- Holds the two halves of a small swivel caster together for good, while the lower half turns freely.
- Datum: underside of the fixed upper plate, on the swivel axis.
- The plate is 1 mm steel. The turning fork, also 1 mm, has its top face 0.7 mm below the datum. The holes in both will be pierced to suit.
- About 0.3 mm of up-and-down play must remain after fitting.
- A ring of balls surrounds the joint. The flat inside it is about 10.8 mm across on the plate and 11.5 mm under the fork.
- The roller hangs 16 mm off the axis and bears 8 N; the balls are at 8.25 mm. The fastener is pulled with up to 7.5 N.
- 20,000 a year, dry rooms.

A joint that is never opened, 20,000 times a year, suits a cold-headed steel rivet. C10C upsets without cracking, and zinc plating is enough indoors.

The play mustn't depend on how hard the rivet is struck, so the rivet has a shoulder that stops against the plate. Its length is the gap, the fork and the play: 0.7 + 1 + 0.3 = 2 mm. The fork turns on this shoulder, 6 mm in diameter.

The tail is 4.8 mm, which leaves a step of 0.6 mm all round to bear on the plate. It is upset above the plate to 8 × 1 mm, inside the 10.8 mm flat. That takes 50.3 mm³ / 18.1 mm² = 2.8 mm of tail on top of the plate's 1 mm, so the rivet is headed with a tail 3.8 mm long; the model shows it set.

Under the fork, a head of 10 × 1.2 mm fits the 11.5 mm flat and catches the fork when the roller tilts it. Even if the 7.5 N pulls at the head's edge, 5 mm off centre, it bends the tail with only 37.5 N mm / 10.9 mm³ = 3.4 MPa.

The model, in CadQuery:

```python
"""King rivet, drawn as set. Origin on the swivel axis, on top of the head: 2 mm below the brief's datum.

FORK_TOP, PLATE_FLOOR and KING_SEAT are levels from the top of the plate's rim, 2.5 mm above that datum.
"""

import cadquery as cq

CASTER_SHEET = 1
PLATE_DISH = 1.5
FORK_TOP = -3.2
KING_HEAD, KING_SET = (10, 1.2), (8, 1)
KING_SHOULDER_D, KING_TAIL_D = 6, 4.8
SWIVEL_PLAY = 0.3  # between the king rivet's head and the fork
RIVET_EDGE = 0.4
PLATE_FLOOR = -PLATE_DISH - CASTER_SHEET


def shoulder_rivet(head, shoulder, tail, upset=None):
    """Each part is (diameter, length). The head lies under z = 0; without upset, and with the tail longer by what the upset takes, it is the rivet as headed."""
    rivet = (
        cq.Workplane("XY")
        .circle(head[0] / 2)
        .extrude(-head[1])
        .faces("<Z")
        .edges()
        .fillet(RIVET_EDGE)
        .faces(">Z")
        .workplane()
        .circle(shoulder[0] / 2)
        .extrude(shoulder[1])
        .faces(">Z")
        .workplane()
        .circle(tail[0] / 2)
        .extrude(tail[1])
    )
    if upset:
        rivet = (
            rivet.faces(">Z")
            .workplane()
            .circle(upset[0] / 2)
            .extrude(upset[1])
            .faces(">Z")
            .edges()
            .fillet(RIVET_EDGE)
        )
    return rivet


KING_SEAT = FORK_TOP - CASTER_SHEET - SWIVEL_PLAY
KING_RIVET = (KING_HEAD, (KING_SHOULDER_D, PLATE_FLOOR - KING_SEAT), (KING_TAIL_D, CASTER_SHEET), KING_SET)

result = shoulder_rivet(*KING_RIVET)
```
